- Job: in a 400 A panelboard, bring one phase from a side bus bar to the centre line, where two facing branch breakers bolt on.
- Datum: the panel's centre line, x = 0, and the top of the bus bar, z = 0.
- Bus bar: tinned aluminium, 40 mm wide about x = 76.2, with an M6 tapped hole there.
- Breakers: number 10-24 screws at x = +12.5 and −12.5, driven from above; their seats are at z = 37.
- A moulded barrier fills the space below the seats out to x = 44. Its bosses support the connector at z = 34, between kerbs 13.5 mm apart.
- Other phases' connectors lie alongside at 25.4 mm pitch, with 480 V between phases. Ribs of the barrier stand between them, out to x = +34 and −34 and up to z = 56.
- Current: 100 A for both breakers together, possibly all at one.
- Dry indoor air, 28,000 a year.

The current has to climb 34 mm outside the barrier and then run in to the far screw, so the piece is a Z in 3 mm copper, 12.7 mm wide. That width passes between the kerbs and leaves 12.7 mm to the next phase. Bare, this gap would be half of the 25.4 mm through air that UL 67 asks for at 480 V, so the spacing rests on the barrier's ribs, and the connectors must not be made live without them. The riser carries 100 / 38.1 = 2.6 A/mm². Beside the first thread 23.6 mm² remain, 4.2 A/mm² if the far breaker takes everything, but only over a neck of 5 mm.

The riser's inner face is at x = 46.5, 2.5 mm clear of the barrier. Three millimetres also give the 10-24 threads nearly three turns, so no nuts are needed under the breakers. The tip's corners are cut by 4 mm, which takes copper away from the neighbouring phases.

At 28,000 a year a progressive die pierces, bends and parts it. The threads are then tapped in a jig, and tin protects the joint with the aluminium bar.

CAD program (CadQuery, mm):

```python
"""Outer connector."""

import cadquery as cq

CLEAR_M6 = 6.6
BUS_PITCH = 76.2
BUS_TOP = 59
LINK_W, LINK_T, LINK_TOP = 12.7, 3, 96  # branch connectors
LINK_TOE, LINK_RISER, LINK_PAD, LINK_CORNER = 90, 48, 18, 4
BRANCH_SCREW_X = 12.5
BRANCH_THREAD = 4.83

SIDES = (-1, 1)

# bent at one thickness
inner, outer = LINK_T, 2 * LINK_T
top = LINK_TOP - BUS_TOP
left, right = LINK_RISER - LINK_T / 2, LINK_RISER + LINK_T / 2

link = (
    cq.Workplane("XZ")
    .moveTo(LINK_TOE, 0)
    .lineTo(left + outer, 0)
    .tangentArcPoint((-outer, outer))
    .lineTo(left, top - LINK_T - inner)
    .tangentArcPoint((-inner, inner))
    .lineTo(-LINK_PAD, top - LINK_T)
    .lineTo(-LINK_PAD, top)
    .lineTo(right - outer, top)
    .tangentArcPoint((outer, -outer))
    .lineTo(right, LINK_T + inner)
    .tangentArcPoint((inner, -inner))
    .lineTo(LINK_TOE, LINK_T)
    .close()
    .extrude(LINK_W / 2, both=True)
    .edges("|Z and <X")
    .chamfer(LINK_CORNER)
)

link = (
    link.copyWorkplane(cq.Workplane("XY", origin=(0, 0, top)))
    .pushPoints([(BUS_PITCH, 0)])
    .hole(CLEAR_M6)
    .copyWorkplane(cq.Workplane("XY", origin=(0, 0, top)))
    .pushPoints([(s * BRANCH_SCREW_X, 0) for s in SIDES])
    .hole(BRANCH_THREAD)  # 10-24
)

result = link
```
